We need the first gear on a small brushed motor, the sun of a planetary stage. Along the axis, measured from the gearbox's front face: a carrier disc ends at 12.4, the planets run from 12.5 to 15.4, and the motor's fixed bearing boss begins at 15.5.

The three planets are acetal, with 14 teeth of module 0.4, on a 4.8 mm radius. Their teeth are shortened, to 6.32 mm over the tips. The shaft is 2.0 mm with a flat, 1.6 across it, and its tip is at 12.6. The gear is put on the shaft first, then goes in among the planets unseen.

The motor turns at 8,000 rpm and stalls at 2.8 mN m. The gears are greased. Nothing may rub on the boss. 40,000 pieces a year.

The 4.8 mm centre distance at module 0.4 leaves ten teeth for the sun. I mould it in PA6, since polyamide against acetal wears less than acetal on itself.

So small a gear is short of wall over its bore. I make the tooth roots 1.05 modules deep, not 1.25. The root circle is then 3.16 mm and leaves 0.6 mm round the bore. The planets' short teeth clear the root circle by 4.8 - 6.32 / 2 - 3.16 / 2 = 0.06 mm. The bore is 1.96 mm, 0.04 under the shaft, and holds by its press fit, while the flat carries the torque. At stall each planet takes only 2.8 mN m / 2 mm / 3 = 0.47 N.

The gear is 2.4 mm long and ends 0.6 mm short of the motor's boss. That gap has room for the stub of the pin gate on its rear face. The teeth's front ends are chamfered by 0.3 mm, so that they find their way between the planets.

The part in build123d (millimetres):

```python
"""Motor pinion."""

import math
from build123d import *

GRIP = 0.02  # interference a side of the bore on the motor's shaft
MODULE = 0.4
SUN_TEETH = 10
BACKLASH = 0.08
PLANET_W = 2.9
GATE_ROOM = 0.5
STAGE_Y = (12.5, 8.1)  # front faces of the fast and the slow planets
SEAT_Y = 15.5
LEAD = 0.3  # chamfer on the teeth's front ends, along the axis
SHAFT_D = 2
SHAFT_FLAT = 0.4
ADD, CUT, KEEP = Mode.ADD, Mode.SUBTRACT, Mode.INTERSECT


def sin(angle):
    return math.sin(math.radians(angle))


def cos(angle):
    return math.cos(math.radians(angle))


def tan(angle):
    return math.tan(math.radians(angle))


def polar(r, angle):
    return r * cos(angle), r * sin(angle)


def outline(*points):
    """A closed outline. A point of four numbers is an arc: through the first pair, to the second."""
    with BuildSketch() as sketch:
        with BuildLine():
            here = points[0]
            for p in [*points[1:], points[0]]:
                if len(p) == 4:
                    ThreePointArc(here, p[:2], p[2:])
                elif math.dist(here, p) > 1e-6:
                    Line(here, p)
                here = p[-2:]
        make_face()
    return sketch.sketch


def prism(sketch, z0, z1, draft=0, mode=ADD):
    """The sketch from z0 to z1, narrowing by the draft."""
    return extrude(Pos(0, 0, z0) * sketch, abs(z1 - z0), dir=(0, 0, z1 - z0), taper=draft, mode=mode)


def turned(*points, axis=Axis.Z, mode=ADD):
    return revolve(Plane.XZ * outline(*points), axis, mode=mode)


def teeth(count, flank):
    """A wheel's outline from one flank: four points (radius, half the tooth's angle) from root to tip."""
    points = []
    for k in range(count):
        up = [polar(r, 360 * k / count - a) for r, a in flank]
        down = [polar(r, 360 * k / count + a) for r, a in reversed(flank)]
        points += [up[0], up[1], (*up[2], *up[3]), down[0], (*down[1], *down[2]), down[3]]
    return outline(*points)


def spur(count, module, thinner, addendum=1, dedendum=1.25):
    """Involute teeth of 20 degrees, with radial flanks under the base circle."""
    pitch = module * count / 2
    base, tip, root = pitch * cos(20), pitch + addendum * module, pitch - dedendum * module

    def half(r):
        angle = math.acos(min(base / r, 1))
        return 90 / count - math.degrees(thinner / 2 / pitch + math.tan(angle) - angle - tan(20)) - 20

    start = max(base, root + 0.1 * module)
    return teeth(count, [(r, half(r)) for r in (root, start, (start + tip) / 2, tip)])


def shaft_section(d):
    with BuildSketch() as section:
        Circle(d / 2)
        with Locations((SHAFT_D - SHAFT_FLAT, 0)):
            Rectangle(SHAFT_D, SHAFT_D, mode=CUT)
    return section.sketch


def pointed_teeth(section, count, z0, z1, both=False):
    """A wheel whose teeth are chamfered at z0, or at both ends, so that they find their way into mesh."""
    root, tip = MODULE * (count / 2 - 1), MODULE * (count / 2 + 1.1)
    with BuildPart() as wheel:
        prism(section, z0, z1)
        turned((0, z0), (root, z0), (tip, z0 + LEAD), *([(tip, z1 - LEAD), (root, z1)] if both else [(tip, z1)]), (0, z1), mode=KEEP)
    return wheel.part


def sun(z0, z1):
    return pointed_teeth(Rot(0, 0, 180 / SUN_TEETH) * spur(SUN_TEETH, MODULE, BACKLASH, 1, 1.05), SUN_TEETH, z0, z1)


with BuildPart() as pinion:
    add(sun(STAGE_Y[0], STAGE_Y[0] + PLANET_W - GATE_ROOM))
    prism(shaft_section(SHAFT_D - 2 * GRIP), 0, SEAT_Y, mode=CUT)

result = pinion.part
```
